The fastest wheel in a steering servo's gear train meshes with the motor. The servo has a tight mass target, so half a gram counts.

- Motor pinion: 9 teeth, module 0.3, 20°, shift +0.4, centre distance 9.0 mm. The motor may sit 0.025 mm off its true place.
- Ratio about 5.7:1.
- The wheel is fixed to a pinion end with 13 teeth of module 0.3 (20°, shift +0.4), ground to Ø4.1 over the tips and 1.0 mm long. The pinion has 0.02 mm of play on a pin and must still turn freely there.
- Torque 0.13 N m with the motor stalled; 5,100 rpm unloaded.
- Room: 1.4 mm of height, and a radius of 8.05 mm, where a hub passes.
- Grease-packed; 1,500 a year.

Low mass points to titanium, about two-fifths lighter than steel, which saves some 0.56 g. The wheel is a plain disc 1 mm thick with 51 teeth, shifted by -0.4 to hold the 9.0 mm centre distance. Its teeth are thinned by 0.05 mm of backlash, which absorbs the motor's misplacement.

Thirteen keyways in the 3.7 mm bore fit over the pinion's teeth. Their floors lie on Ø4.08, 0.02 mm tight, so the press centres the wheel without jamming the pinion on its pin. The disc is parted from annealed bar, broached and hobbed, with no hardening.

Stall decides the grade. The mesh carries only 130 / 7.65 = 17 N at stall, but I estimate 330 MPa at the roots of such small teeth, and grade 2 yields at about 275 MPa. It suits running loads, but a full stall takes its roots a fifth past yield. The wheel is therefore of grade 5 (Ti-6Al-4V), which yields at about 830 MPa, 2.5 times the stress at stall. Grade 5 is harder to cut, so the broach and the hob run slower and wear sooner.

CAD program (build123d, mm):

```python
"""First wheel, of annealed titanium grade 5 (Ti-6Al-4V): grade 2 would yield at the tooth roots in a stall."""

from collections import namedtuple
from math import acos, cos, degrees, radians, sin, tan
from build123d import *

Teeth = namedtuple("Teeth", "module count shift angle backlash")
WHEEL1_TEETH = Teeth(0.3, 51, -0.4, 20, 0.05)  # its backlash takes up the motor's play in its bore
PINION1_TEETH = Teeth(0.3, 13, 0.4, 20, 0.015)
WHEEL1_T = 1
PRESS = 0.02
EDGE = 0.1
LEAD_IN = 0.3
Pin = namedtuple("Pin", "d length")
CENTRE_PIN = Pin(2.5, 13.8)
Stub = namedtuple("Stub", "teeth d length bore pin edge")  # edge: the chamfer at the pinion's other end
STUB1 = Stub(PINION1_TEETH, 4.1, WHEEL1_T, 3.7, CENTRE_PIN, LEAD_IN)


def tip_radius(teeth):
    return teeth.module * (teeth.count / 2 + 1 + teeth.shift)


def root_radius(teeth):
    return teeth.module * (teeth.count / 2 - 1.25 + teeth.shift)


def half_tooth(teeth, radius):
    """Half the angle that an involute tooth fills at that radius."""
    pressure, pitch = radians(teeth.angle), teeth.module * teeth.count / 2
    thick = teeth.module * (radians(90) + 2 * teeth.shift * tan(pressure)) - teeth.backlash
    there = acos(min(1, pitch * cos(pressure) / radius))
    return degrees(thick / (2 * pitch) + tan(pressure) - pressure - tan(there) + there)


def polar(radius, angle):
    return radius * cos(radians(angle)), radius * sin(radians(angle))


def tooth_gaps(teeth):
    """All the gaps of a gear whose first tooth points along +x: involute flanks on a round root."""
    root, rim, middle = root_radius(teeth), tip_radius(teeth) + 0.02, 180 / teeth.count
    start = max(root + teeth.module / 4, teeth.module * teeth.count / 2 * cos(radians(teeth.angle)))
    radii = [start + (rim - start) * (k / 4) ** 1.5 for k in range(5)]
    left, right = ([polar(r, middle + side * (middle - half_tooth(teeth, r))) for r in radii] for side in (1, -1))
    with BuildSketch() as gap:
        with BuildLine():
            Spline(*right)
            ThreePointArc(right[-1], polar(rim, middle), left[-1])
            Spline(*left[::-1])
            ThreePointArc(left[0], polar(root, middle), right[0])
        make_face()
    with BuildSketch() as gaps:
        with PolarLocations(0, teeth.count):
            add(gap.sketch)
    return gaps.sketch


def keyway_corners(stub):
    """Foot and head of the keyway for a tooth of the stub, each as radius and half angle."""
    return [(radius, half_tooth(stub.teeth, radius)) for radius in (stub.bore / 2, (stub.d - PRESS) / 2)]


def socket(stub):
    """A wheel's bore with its keyways: straight flanks grip the stub's teeth, and round floors centre it on their ground tips."""
    (inner, foot), (outer, head) = keyway_corners(stub)
    with BuildSketch() as keyway:
        with BuildLine():
            Polyline(polar(outer, head), polar(inner, foot), polar(inner, -foot), polar(outer, -head))
            RadiusArc(polar(outer, head), polar(outer, -head), outer)
        make_face()
    with BuildSketch() as sketch:
        Circle(inner)
        with PolarLocations(0, stub.teeth.count):
            add(keyway.sketch)
    return sketch.sketch


def section(points):
    """Half section (radius, height) of a turned piece, to be revolved about z."""
    with BuildSketch(Plane.XZ) as sketch:
        Polygon(*points, align=None)
    return sketch.sketch


def broken(points):
    """The same section with a chamfer at each corner (radius, height, size) that gives one."""
    out = []
    for before, corner, after in zip(points[-1:] + points, points, points[1:] + points[:1]):
        here = Vector(*corner[:2])
        spots = [here + (Vector(*other[:2]) - here).normalized() * corner[2] for other in (before, after)] if len(corner) > 2 else [here]
        out += [(spot.X, spot.Y) for spot in spots]
    return out


def wheel_section(teeth, bore, width):
    rim = tip_radius(teeth)
    return broken([(bore / 2, 0, EDGE), (rim, 0, EDGE), (rim, width, EDGE), (bore / 2, width, EDGE)])


half_section = wheel_section(WHEEL1_TEETH, STUB1.bore, WHEEL1_T)
teeth = WHEEL1_TEETH
width = WHEEL1_T
stub = STUB1

with BuildPart() as gear:
    revolve(section(half_section), Axis.Z)
    extrude(tooth_gaps(teeth), amount=width, dir=(0, 0, 1), mode=Mode.SUBTRACT)
    if stub:
        extrude(socket(stub), amount=max(z for _, z in half_section), dir=(0, 0, 1), mode=Mode.SUBTRACT)

result = gear.part
```
